- Keeps the 310 V underside of a driver's power board apart from the earthed aluminium plate below it, even if a clipping falls between.
- Lies on the plate, 7.1 mm under the board; solder tails reach 1 mm down. Plate up to 85 °C. Flame-retardant.
- Places are x/y from the plate's lower corner. The board covers x 5 to 146, y 37 to 127, and reaches y 143 between x 17 and 119; the plate ends at y 130.
- Bosses, 7 mm with 0.5 mm root fillets: 19/63, 86.5/68.5, 11/121, 60/121, 118.5/121, 13/45, 109/43, 137/121.
- Grommet, 9.8 mm across: 54/54.5.
- Rims, also with 0.5 mm root fillets, stand on the plate up to x 4.4 and from x 145.6.
- Bare metal contact needed: two seats 0.7 mm proud of the plate, x 30.8 to 77.2, y 78 to 98, and x 84.5 to 107.5, y 90.7 to 107; and, on the plate itself, a thermistor lug with its leads, x 35 to 51, y 62 to 68.
- 20,000 a year.

Air alone leaves 6.1 mm under the solder tails, but a loose clipping could bridge that. A film on the plate removes the risk where it lies. Flame-retardant polycarbonate stands 85 °C and cuts cleanly on a steel-rule die, whose cost is small.

The thickness is 0.4 mm, a value commonly asked of a single layer of reinforced insulation. It is also stiff enough to be laid in place in one piece.

The sheet measures 139 × 94 mm with its tongue and covers most of the plate under the board. A plain rectangle up to y 127 would leave the plate's last 3 mm bare; between x 17 and 119 the live board hangs over this strip, and a clipping there could bridge to earth. So a tongue from x 16 to 120 reaches y 131, 1 mm past the plate's edge. Its boss holes are 8 mm, just the boss plus its root fillet, so the film lies flat and the bosses locate it. The grommet's hole is 10.4 mm. Two windows leave 0.5 mm round the bare seats, because film under a hot part would block its heat. A third, 18 × 8 mm, lets the thermistor touch metal. The parts on the seats overhang the film, 0.3 mm above it. In the windows, at the bosses and along the rims a clipping can still reach earthed metal, so the board must be cleared of clippings before it is fitted. Outer corners are rounded by 2 mm.

CAD program (CadQuery, mm):

```python
"""Insulating sheet."""

import cadquery as cq

FINS = 17
FIN_FIRST = 11.7
FIN_PITCH = 7.06
FIN_Y = [FIN_FIRST + k * FIN_PITCH for k in range(FINS)]
GAP_Y = [y + FIN_PITCH / 2 for y in FIN_Y]
FAN = 50
FAN_AT = (54, 79.5)
FAN_WAY, FAN_WAY_D = (FAN_AT[0], FAN_AT[1] - FAN / 2), 8
STANDOFFS = [(19, 63), (86.5, 68.5), (11, 121), (60, 121), (118.5, 121)]
BOARD_SCREWS = [(13, 45), (109, 43), (137, 121)]
BOSS_D = 7
MODULE_AT = (54, 88)
MODULE = (44.4, 22, 5.4)
BRIDGE_AT, BRIDGE = (96, GAP_Y[12]), (22, 18.5, 3.5)  # GBU
BRIDGE_SETBACK = 2.25
THERMISTOR_AT = (38, 65)  # on the plate beside the module
SHEET_X, SHEET_Y, INSULATION_T = (5.5, 144.5), (37, 127), 0.4
TONGUE_X, TONGUE_END = (16, 120), 131  # past the plate's edge, where the board hangs over it


def span(middle, size):
    return middle - size / 2, middle + size / 2


def block(x, y, r):
    """A piece of the sheet's thickness between the limits, with rounded corners."""
    return (
        cq.Workplane("XY", origin=(sum(x) / 2, sum(y) / 2, 0))
        .rect(x[1] - x[0], y[1] - y[0])
        .extrude(INSULATION_T)
        .edges("|Z")
        .fillet(r)
    )


BRIDGE_SEAT = (span(BRIDGE_AT[0], BRIDGE[0] + 1), (BRIDGE_AT[1] - BRIDGE[1] / 2, BRIDGE_AT[1] + BRIDGE[1] / 2 - BRIDGE_SETBACK))
SEATS = [(span(MODULE_AT[0], MODULE[0] + 2), span(MODULE_AT[1], MODULE[1] - 2)), BRIDGE_SEAT]
SHEET_HOLES = [*((p, BOSS_D + 1) for p in STANDOFFS + BOARD_SCREWS), (FAN_WAY, FAN_WAY_D + 2.4)]
SHEET_WINDOWS = [((x0 - 0.5, x1 + 0.5), (y0 - 0.5, y1 + 0.5)) for (x0, x1), (y0, y1) in SEATS] + [((THERMISTOR_AT[0] - 4, THERMISTOR_AT[0] + 14), span(THERMISTOR_AT[1], 8))]

sheet = block(SHEET_X, SHEET_Y, 2)
sheet = sheet.union(block(TONGUE_X, (SHEET_Y[1] - 5, TONGUE_END), 2))  # tongue, rooted 5 mm inside the sheet
for place, d in SHEET_HOLES:
    sheet = sheet.cut(cq.Workplane("XY").center(*place).circle(d / 2).extrude(INSULATION_T))
for x, y in SHEET_WINDOWS:
    sheet = sheet.cut(block(x, y, 0.5))

result = sheet
```
